A 4.6 kg projector hangs upright on the front of a sheet-metal frame, and one person must be able to hang it there before tightening anything. Please design the piece between the two.

Datum: the middle of the projector's four threads. The projector has four M4 threads on 240 wide by 180 high, in feet that stand 6 mm off its back. The frame has four keyholes for M5 screws on 276 by 380, worked from behind, and openings 58 wide behind the projector's own screws.

The projector's feet may stand at most 4 mm off the frame. Its centre of mass is about 65 in front of the frame's face. Van journeys shake it at up to 5 g. The whole machine is over its weight, so save what you can.

Both patterns are flat, with at most 4 mm between the faces, so a flat plate does it: 3 mm 5052, laser cut, with no bends.

The body is 300 x 270 and takes the projector on four 4.5 holes. The screw heads stand out at the back, into the frame's openings. Two upright bars, 24 wide, reach beyond the body to the keyholes. They carry self-clinching M5 nuts on the projector's side, in the 6 mm left by its feet. The M5 screws go in loosely first, hook into the keyholes, and are tightened from behind.

Shaken forward at 5 g, the projector pulls with 226 N, or 56 N on each M5 screw. The weakest section is at the projector's own screws, 100 further in, where a strip 40 wide less its hole has a section modulus of 53 mm³. The stress there is 56 x 100 / 53 = 106 MPa, against a yield of about 190. So the middle can go: a window of 220 x 222 saves 0.39 kg.

The model, in CadQuery:

```python
"""Cradle."""

import cadquery as cq

CLEAR = {3: 3.4, 4: 4.5, 5: 5.5, 6: 6.6}
CLINCH = {3: (4.2, 6.3, 1.5), 4: (5.4, 7.9, 2), 5: (6.4, 8.7, 2)}  # hole, body, height
SPINE_T = 3
CRADLE_FRAME = (300, 270)
CRADLE_WINDOW = (220, 222, 15)
CRADLE_BOLTS = (276, 380)
CRADLE_EAR = 24
PROJECTOR_SCREWS = (240, 180)

ears = (
    cq.Workplane("XY")
    .rarray(CRADLE_BOLTS[0], 1, 2, 1)
    .slot2D(CRADLE_BOLTS[1] + CRADLE_EAR, CRADLE_EAR, 90)
    .extrude(SPINE_T)
)

window = (
    cq.Workplane("XY")
    .rect(CRADLE_WINDOW[0], CRADLE_WINDOW[1])
    .extrude(SPINE_T)
    .edges("|Z")
    .fillet(CRADLE_WINDOW[2])
)

cradle = (
    cq.Workplane("XY")
    .rect(*CRADLE_FRAME)
    .extrude(SPINE_T)
    .union(ears)
    .cut(window)
    .faces(">Z")
    .workplane(origin=(0, 0, 0))
    .rarray(*PROJECTOR_SCREWS, 2, 2)
    .hole(CLEAR[4])
    .faces(">Z")
    .workplane(origin=(0, 0, 0))
    .rarray(*CRADLE_BOLTS, 2, 2)
    .hole(CLINCH[5][0])
)

result = cradle
```
